A kiosk of about 33 kg stands on a welded steel base with four wheels. On each side, one member carries the load lengthwise between a front and a rear wheel. Datum: underside of the base's floor plate, middle of its length; y to the rear, z up.

1. It stands on the floor plate, whose top is at z = 3 mm. Between the plate's openings, the strip of plate under it is 18 mm wide and 3 mm thick.
2. The wheel mounts are at y = -230 and +230, 17 mm outboard of it in front and 37 mm at the rear. The wheels swivel, and touch the floor 18 mm off their mounts.
3. Two cross ribs cross it at y = -131 and -15, and will be notched to suit.
4. The leaning end walls limit its length: inner faces at y = ±258.9 at z = 0, leaning inward 30 degrees from vertical.
5. Worst load: an adult's foot, 800 N, taken as all on one member, at y = 40 or farther back, plus 160 N of the kiosk's weight at about y = -73.
6. 1,200 a year.

The member is a beam on two wheels. Their mounts are 460 mm apart, but with both wheels swivelled outward they touch the floor 496 mm apart. The foot then gives 800 x 288 x 208 / 496 = 97 N m, and the kiosk's weight adds 12 at the same place. A plain strip on edge does this with the least work, so I laser cut it from 3 mm S235 with no bend. At 30 mm high its section modulus is 3 x 30² / 6 = 450 mm³. Alone it would be stressed to 241 MPa, over the steel's 235, so it needs the floor plate it is welded to. With the 18 mm strip of plate under it, the section modulus at its top edge is 754 mm³ and the stress 144 MPa. At 28 mm high it would be 162 MPa, which would do as well; the other 2 mm are margin.

It runs the full length, so a knock on either end wall meets its edge. The ends are cut to the walls' 30 degree lean with 0.1 mm to spare for welding. That makes it 514 mm long at the foot and 480 at the top.

The model, in OpenSCAD:

```openscad
// Base rail. Stands on the frame beside two casters, from end to end, and takes their load and their knocks.

$fn = 96;

THIN = 1.2;
PLATE = 3;
END_T = THIN;
SEAM = 0.1;  // fit-up gap at a weld

BASE_H = 127;
DECK_REACH = 187;
END_LEAN = 30;
RAIL_H = 33;

// How far the base's ends stand from its middle at height z.
function end_y(z) = DECK_REACH + (BASE_H - z) * tan(END_LEAN);

// How far the rail reaches at height z, inside the base's ends.
function rail_y(z) = end_y(z) - END_T / cos(END_LEAN) - SEAM;

foot = rail_y(PLATE);
top = rail_y(RAIL_H);

module rail() {
    rotate([90, 0, 90])
        linear_extrude(PLATE, center = true)
            polygon([[-foot, PLATE], [foot, PLATE], [top, RAIL_H], [-top, RAIL_H]]);
}

rail();
```
